Dust-laden air climbs through this piece from a duct at the bottom of a vacuum robot's dock to the bag chamber above. Take the shoulder on the duct's top as zero: round its 31 mm bore a socket 35.1 mm in diameter rises 3 mm from there. Straight above, the chamber's floor lies between 74 and 77 mm, with a hole of 33.6 mm; a rubber gasket 1 mm thick with a 33.3 mm hole lies in its upper face. The chamber is lowered over the piece blind, at the end of assembly. The vacuum reaches 20 kPa, and the port upstream has 630 mm², which shouldn't be throttled. The dock is made 60,000 times a year.

Because the chamber comes down blind, the tube and its hole have to find each other, and I taper the tube toward the top. It is 77 mm long, 35 mm outside at the foot and 33.6 mm at the top. The foot is glued into the socket, which holds the tube upright and seals it there, and the top wedges lightly into the floor's hole while the gasket grips round it.

The taper alone isn't enough: a top of 33.6 mm meets a plain hole of 33.6 mm with no lead-in, and a chamber that comes down slightly off centre lands on the tube's edge. So I ask the chamber's designer for a chamfer of 1.5 mm at 45° on the underside of the floor's hole. It opens the hole to 36.6 mm there, which catches the tube up to 1.5 mm off centre, and leaves at least 0.5 mm of straight hole under the gasket for the tube to wedge in. The tube's own edge stays whole, because the gasket grips its last millimetre.

The bore starts at 31.4 mm, slightly wider than the duct's 31, so no edge faces the stream to catch hair. It ends at 30 mm, which is 707 mm² and still more than the port upstream.

The wall is an even 1.8 mm. At 20 kPa the hoop stress is 0.02 × 17 / 1.8 = 0.2 MPa. A tube under vacuum buckles before it yields, but with 2200 MPa for ABS that takes about 2200 / (4 × 0.88) × (1.8 / 16.6)³ = 0.8 MPa, 40 times the load. So moulding and handling set the thickness, not the vacuum. The taper of half a degree on both skins doubles as draft, so a plain two-part mould in ABS with a gate at the foot makes it.

The part in CadQuery (millimetres):

```python
"""Riser. The shoulder on the duct's top, the brief's zero, is at z = 62 here (ELBOW_TOP); the tube's axis is at x = 82, y = 205."""

import cadquery as cq

DRAFT = 0.52  # degrees
CHAMBER_T = 3
CHAMBER_Z = 136
RISER_AT = (82, 205)
RISER_BORE = 31
ELBOW_TOP = 62

CHAMBER_FLOOR = CHAMBER_Z + CHAMBER_T

base = cq.Workplane("XY", origin=(*RISER_AT, ELBOW_TOP))
bore = base.circle((RISER_BORE + 0.4) / 2).extrude(CHAMBER_FLOOR - ELBOW_TOP, taper=DRAFT)

result = (
    base.circle((RISER_BORE + 4) / 2)
    .extrude(CHAMBER_FLOOR - ELBOW_TOP, taper=DRAFT)
    .cut(bore)
)
```
